So that a robot can press a part gently into a fixture, its gripper head hangs on a plate that can rise 8 mm against springs. Four pins hold it, on 100 x 112 mm about the plate's centre, with 40 mm between their heads and the 130 x 144 mm adapter above; on each pin runs a bush, 16.05 mm outside, that is pressed into this plate, and round the bush stands a spring of 23 mm that needs at least 21 mm of height at rest. Below, centred 7.5 mm to the right, a neck is fastened by four M6 threads on 46 x 56 mm and located by two 6 mm dowels, 28 mm in front of and behind its centre. Head and parts weigh 25 kg and are braked at 13 m/s², among coolant; 40 plates a year.

The bush bores decide whether the plate slides or jams, so they are reamed in one milling set-up, at 16 mm for a press fit of 0.05 mm. Aluminium 6061 keeps the hanging mass low, and anodising protects it from coolant. The film would narrow a hole by 0.01 to 0.02 mm, as much as the dowels have for slip, so bush bores and dowel holes are plugged while it forms.

The plate is 16 mm thick. That gives each bush a seat one diameter long and leaves 24 mm for the springs. Strength does not set it: 25 kg × (9.8 + 13) is about 570 N, which bends the plate at only a few MPa.

Its outline repeats the adapter's 130 x 144 mm, with 8 mm corners. The neck's screws enter from above, with heads sunk 7 mm so that nothing stands up into the stroke; 9 mm of metal stays under them. The front dowel hole is 0.02 mm over size for a slip fit, and the bush bores have a 0.5 mm lead-in on top.

The rear dowel hole is a slot, 8 mm long and 6.02 mm wide, that points at the front one. Two round holes could keep the plate off its neck: a 6 mm dowel to m6 measures up to 6.012 mm, which leaves 0.008 mm, while two spacings each held to 0.01 mm can differ by 0.02 mm. The slot takes up that difference, and its width still keeps the plate from turning.

CAD program (CadQuery, mm):

```python
"""Sprung plate."""

import cadquery as cq

WRIST_W = 130
WRIST_L = 144
WRIST_R = 8
SPRUNG_T = 16
GUIDE_PITCH = (100, 112)
BUSH_D = 16
DOWEL_SLIP = 0.02
DOWEL_FLOAT = 2  # the second of two dowels enters a slot that is so much longer than wide
NECK_U = 7.5
NECK_PITCH = (46, 56)
NECK_DOWELS = [(0, -28), (0, 28)]
CLEAR = {4: 4.5, 5: 5.5, 6: 6.6, 8: 9, 10: 11, 12: 13.5, 16: 17.5, 20: 22}
SINK = {4: (8, 5), 5: (10, 6), 6: (11, 7), 8: (15, 9)}  # counterbores for ISO 4762 heads
LEAD_IN = 0.5

plate = (
    cq.Workplane("XY")
    .box(WRIST_W, WRIST_L, SPRUNG_T, centered=(True, True, False))
    .edges("|Z")
    .fillet(WRIST_R)
)

# guide bushes, with a lead-in at the top
plate = (
    plate.faces(">Z")
    .workplane(origin=(0, 0, 0))
    .rarray(*GUIDE_PITCH, 2, 2)
    .cskHole(BUSH_D, BUSH_D + 2 * LEAD_IN, 90)
)

# neck screws
plate = (
    plate.faces(">Z")
    .workplane(origin=(NECK_U, 0, 0))
    .rarray(*NECK_PITCH, 2, 2)
    .cboreHole(CLEAR[6], *SINK[6])
)

# A reamed hole, and a slot that points at it.
hole, slot = NECK_DOWELS
plate = (
    plate.faces(">Z")
    .workplane(origin=(NECK_U, 0, 0))
    .pushPoints([hole])
    .hole(6 + DOWEL_SLIP)
    .pushPoints([slot])
    .slot2D(6 + DOWEL_FLOAT, 6 + DOWEL_SLIP, 90)
    .cutThruAll()
)

result = plate
```
